- Sits on a 17 mm axle between a slotted plate and a wheel bearing, one on each side of the plate. Together the two clamp the axle in the slot, which sets a track's tension.
- Datum: the plate's face. The slot is 17.3 mm wide and 25.3 long.
- The bearing, 17 × 30 × 7, begins 3 mm from the datum. Its inner ring is 21 mm outside and stands still; its outer ring turns.
- Screws in the axle's ends press the stack together.
- Up to 0.92 kN may push the axle along the slot.
- Mud and water.
- 480 are needed a year, eight to a robot.

The spacer must bridge the slot on one side and touch only the still ring on the other. It is therefore a stepped ring, 3 mm long.

Against the plate it is 28 mm across and overlaps the 17.3 mm slot by more than 5 mm on each edge, wherever the axle stands. Toward the bearing a nose of 20 mm, 0.5 high, meets the inner ring and keeps the flange clear of the turning one.

At friction 0.15 on two faces, holding 0.92 kN takes 3.1 kN of clamping. On the nose's 84 mm² that is 36 MPa, so 6061-T6 is ample. The ring is turned and parted off, then its clamping face is cut in a collet so that both ends are parallel. The 17.1 mm bore slides on the axle.

CAD program (FreeCAD, mm):

```python
"""Tip spacer."""

import FreeCAD as App
import Part
from FreeCAD import Vector

EDGE = 0.5  # height of the nose, and chamfer of the flange's rim
WHEEL_BEARING = (17, 30, 7)
FLIPPER_W = 58
WHEEL_SPACER = (17.2, 20, 4)
WHEEL_HUB_L = 2 * WHEEL_BEARING[2] + WHEEL_SPACER[2]
TIP_SINK = 3
RING_SEAT_D = 20
TIP_SPACER_D = 28
FRAME_T = 10


def half_section(*corners):
    """The section of a turned piece from its corners: (diameter, z), or (diameter, z, chamfer)."""
    points, plain = [], [Vector(c[0] / 2, 0, c[1]) for c in corners]
    for i, corner in enumerate(corners):
        beside = (plain[i - 1], plain[(i + 1) % len(plain)])
        points += [plain[i] + (p - plain[i]).normalize() * corner[2] for p in beside] if len(corner) > 2 else [plain[i]]
    return Part.Face(Part.makePolygon(points + [points[0]]))


def make_tip_spacer():
    """Two of them clamp the tip axle in the frame's tension slot."""
    bore, length = WHEEL_BEARING[0] + 0.1, (FLIPPER_W - FRAME_T) / 2 - TIP_SINK - WHEEL_HUB_L
    section = half_section((bore, 0, 0.3), (TIP_SPACER_D, 0), (TIP_SPACER_D, length - EDGE, EDGE), (RING_SEAT_D, length - EDGE), (RING_SEAT_D, length), (bore, length))
    return section.revolve(Vector(0, 0, 0), Vector(0, 0, 1), 360)


result = make_tip_spacer()
Part.show(result)
```
